A toy chair stands on two of these, one under the front of the seat and one under the rear. With the table as z = 0 and the chair's middle as x = 0, the seat's underside is at z = 40 mm, with sockets at x = -40, 0 and 40 mm; the foot's top is at z = 10 mm, with sockets at x = -20 and 20 mm. All sockets are at least 10 mm deep, with flats 9.40 ±0.015 mm apart and a 10 mm mouth. A child's hand can put 100 N on one leg, and the child must be able to pull any joint apart with 50 N. In other models blocks also join on at its ends and push pegs 9.5 mm long into both of its broad faces on a 20 mm pitch, sometimes two in line. Plan for 40,000 a year, used indoors and often dropped.

The gap between foot and seat fixes the body's height at 30 mm, which is room for one row of large holes with borders. Two 9.5 mm pegs meeting in line set the thickness at 20 mm, and five holes make it 110 mm long.

The upper edge has two pegs, 80 mm apart, and the lower two, 40 mm apart, placed to suit the sockets. Each end has one for other models. A peg is 9.47 mm through the thickness, for 0.07 mm of grip, and 9.15 mm along the row, so that small pitch errors do not jam it. Three in the upper edge would part at about 43 N, but at up to 71 N at the tight end of the fit, 21 N over the limit. So it has none in the middle, and the seat's socket there stays empty: the two at x = -40 and 40 mm part at about 29 N, and at 47 N at most.

The hand's load goes through the edges of the body, not the pegs. At the small holes about 16.6 mm of wall, 20 mm deep, remains, so 100 N gives 0.3 MPa.

It is injection moulded in ABS, which is tough. The mould parts through the pegs and opens along the holes and the peg windows, so it needs no slides.

The model, in build123d:

```python
"""Leg block, with one row of large holes. The origin is the body's centre, 25 mm above the table; +y is up in the chair, and z runs through the thickness."""

import math
from build123d import *

PITCH = 20
HOLES = 5                   # large holes along a block
THICK = PITCH               # two pegs share a hole from opposite faces
BORDER = 5                  # outer small holes to the edge, and the corner radius
LENGTH = HOLES * PITCH + 2 * BORDER
EDGE_R = 1.5
HOLE_D = 9.7
MOUTH_D = 10                # the lead-in at a large hole's mouths
LEAD_ANGLE = 25
LEAD_DEPTH = 0.8            # runs out inside the hole
SMALL_D = 6.4               # small holes, and the scallops in the pockets
SMALL_WAIST = 4             # above the parting: the longer pins keep the block on the ejector side
TUBE_D = 15.2
SMALL_TUBE_D = 9
WEB = 2.6                   # diagonal, from tube to tube
RIM = 3
POCKET_R = 0.6
WALL_DRAFT = 1              # in the peg windows
CORE_DRAFT = 0.5            # in holes and pockets, and on the side walls that the next block seats on
TAPER = math.tan(math.radians(CORE_DRAFT))
HOLE_FLATS = 9.4            # across the lands
LAND_LENGTH = 3             # ends where a seated peg's shank ends
GRIP = 0.07                 # interference on the lands
PEG_PLAY = 0.25             # along the row: takes up pitch errors and keeps the parting line clear of the hole
PEG_HEIGHT = HOLE_FLATS + GRIP
PEG_WIDTH = HOLE_FLATS - PEG_PLAY
PEG_LENGTH = 9.5
PEG_TIP_R = 3
PEG_SHANK = PEG_LENGTH - PEG_TIP_R
PEG_ROOT_R = 0.3            # lies within the hole's lead-in
PEG_SPACING = 2 * PITCH
WINDOW_LENGTH = 3.5         # the window cores the peg out
WINDOW_WIDTH = 3.2
WINDOW_START = 2            # from the peg's root
WINDOW_R = 0.6
STANDING = (Align.CENTER, Align.CENTER, Align.MIN)


def pocket_core(at_rim):
    """The room between two small tubes along x and two large ones along y; at the rim, the rim takes the place of the upper one."""
    side = PITCH / math.sqrt(2) - WEB
    with BuildPart() as core:
        with BuildSketch(Plane.XY.offset(THICK / 2)) as mouth:
            Rectangle(side, side, rotation=45)
            with GridLocations(PITCH, 0, 2, 1):
                Circle(SMALL_TUBE_D / 2, mode=Mode.SUBTRACT)
            with Locations((0, -PITCH / 2)):
                Circle(TUBE_D / 2, mode=Mode.SUBTRACT)
            if at_rim:
                with Locations((0, BORDER - RIM)):
                    Rectangle(PITCH, PITCH, align=(Align.CENTER, Align.MIN), mode=Mode.SUBTRACT)
            else:
                with Locations((0, PITCH / 2)):
                    Circle(TUBE_D / 2, mode=Mode.SUBTRACT)
            fillet(mouth.vertices(), POCKET_R)
            Circle(SMALL_D / 2)
        extrude(amount=-THICK / 2)
        draft(core.faces().filter_by(Plane.XY, reverse=True), Plane.XY.offset(THICK / 2), -CORE_DRAFT)
        mirror(about=Plane.XY)
    return core.part


def small_hole_core():
    """A small hole, narrowest where the pins of the two mould halves meet."""
    r, face = SMALL_D / 2, THICK / 2
    with BuildPart() as core:
        with BuildSketch(Plane.XZ):
            Polygon((0, -face), (r, -face), (r - TAPER * (face + SMALL_WAIST), SMALL_WAIST), (r, face), (0, face), align=None)
        revolve(axis=Axis.Z)
    return core.part


def socket_flat():
    """The plastic behind one flat of a large hole, on +x: drafted at the mouth, straight along the land, drafted below it."""
    flat, depth = HOLE_FLATS / 2, THICK / 2
    land_bottom = depth - PEG_SHANK
    land_top = land_bottom + LAND_LENGTH
    with BuildPart() as strip:
        with BuildSketch(Plane.XZ):
            Polygon((flat - TAPER * land_bottom, 0), (HOLE_D, 0), (HOLE_D, depth), (flat + TAPER * (depth - land_top), depth),
                    (flat, land_top), (flat, land_bottom), align=None)
        extrude(amount=flat, both=True)
    return strip.part


def socket_core(both_faces):
    """A gripping hole that narrows from its chamfered mouth down to z = 0; in a lattice its twin comes from the other face."""
    r, depth = HOLE_D / 2, THICK / 2
    flat = socket_flat()
    with BuildPart() as core:
        with BuildSketch(Plane.XZ):
            Polygon((0, 0), (r - TAPER * depth, 0), (r, depth), (0, depth), align=None)
        revolve(axis=Axis.Z)

        # Four flats, so that a peg grips either way round, and the lead-in
        with PolarLocations(0, 4):
            add(flat, mode=Mode.SUBTRACT)
        with Locations((0, 0, depth - LEAD_DEPTH)):
            Cone(MOUTH_D / 2 - LEAD_DEPTH * math.tan(math.radians(LEAD_ANGLE)), MOUTH_D / 2, LEAD_DEPTH, align=STANDING)
        if both_faces:
            mirror(about=Plane.XY)
    return core.part


def half_peg():
    """The upper half of a peg along +y, with its root at the origin; its stub lies in the rim."""
    crest = Plane.XY.offset(PEG_HEIGHT / 2)
    with BuildPart() as body:
        with BuildSketch(Plane.XZ.offset(EDGE_R)):
            SlotOverall(PEG_HEIGHT, PEG_WIDTH, rotation=90)
        extrude(amount=-(EDGE_R + PEG_LENGTH))
        fillet(body.edges().group_by(Axis.Y)[-1], PEG_TIP_R)
        split(bisect_by=Plane.XY)

        # Window
        with BuildPart(mode=Mode.SUBTRACT) as window:
            with BuildSketch():
                with Locations((0, WINDOW_START + WINDOW_LENGTH / 2)):
                    RectangleRounded(WINDOW_WIDTH, WINDOW_LENGTH, WINDOW_R)
            extrude(amount=PEG_HEIGHT)
            draft(window.faces().filter_by(Plane.XY, reverse=True), crest, -WALL_DRAFT)
    return body.part


def edge_row(turn, distance, spacing, count):
    """Places in a row along one side of a block, each with +y outward; turn 0 is the +y side."""
    return [Rot(Z=turn) * Pos((k - (count - 1) / 2) * spacing, distance) for k in range(count)]


rows = 1
pegs = (2, 1, 2, 1)         # on the upper, left, lower and right edges
spacings = (2 * PEG_SPACING, PEG_SPACING, PEG_SPACING, PEG_SPACING)  # no middle peg above: three can grip too hard for a child

width = rows * PITCH + 2 * BORDER
sides = [(0, width / 2, HOLES), (90, LENGTH / 2, rows), (180, width / 2, HOLES), (270, LENGTH / 2, rows)]
inner_pocket, rim_pocket = pocket_core(at_rim=False), pocket_core(at_rim=True)
small_hole, large_hole, peg = small_hole_core(), socket_core(both_faces=True), half_peg()
with BuildPart() as block:
    with BuildSketch():
        RectangleRounded(LENGTH, width, BORDER)
    extrude(amount=THICK / 2)
    draft(block.faces().filter_by(Plane.XY, reverse=True), Plane.XY, CORE_DRAFT)
    fillet(block.edges().group_by(Axis.Z)[-1], EDGE_R)

    # Pegs
    with Locations([place for (turn, half, _), count, spacing in zip(sides, pegs, spacings) for place in edge_row(turn, half, spacing, count)]):
        add(peg)
    fillet([edge for edge in block.edges(Select.NEW) if edge.center().Z > 0], PEG_ROOT_R)
    mirror(about=Plane.XY)

    # Large and small holes
    with GridLocations(PITCH, PITCH, HOLES, rows):
        add(large_hole, mode=Mode.SUBTRACT)
    with GridLocations(PITCH, PITCH, HOLES + 1, rows + 1):
        add(small_hole, mode=Mode.SUBTRACT)

    # Pockets along the rim, between the columns and between the rows
    with Locations([place for turn, half, count in sides for place in edge_row(turn, half - BORDER, PITCH, count)]):
        add(rim_pocket, mode=Mode.SUBTRACT)
    with GridLocations(PITCH, PITCH, HOLES - 1, rows):
        add(inner_pocket, rotation=(0, 0, 90), mode=Mode.SUBTRACT)
    if rows > 1:
        with GridLocations(PITCH, PITCH, HOLES, rows - 1):
            add(inner_pocket, mode=Mode.SUBTRACT)

result = block.part
```
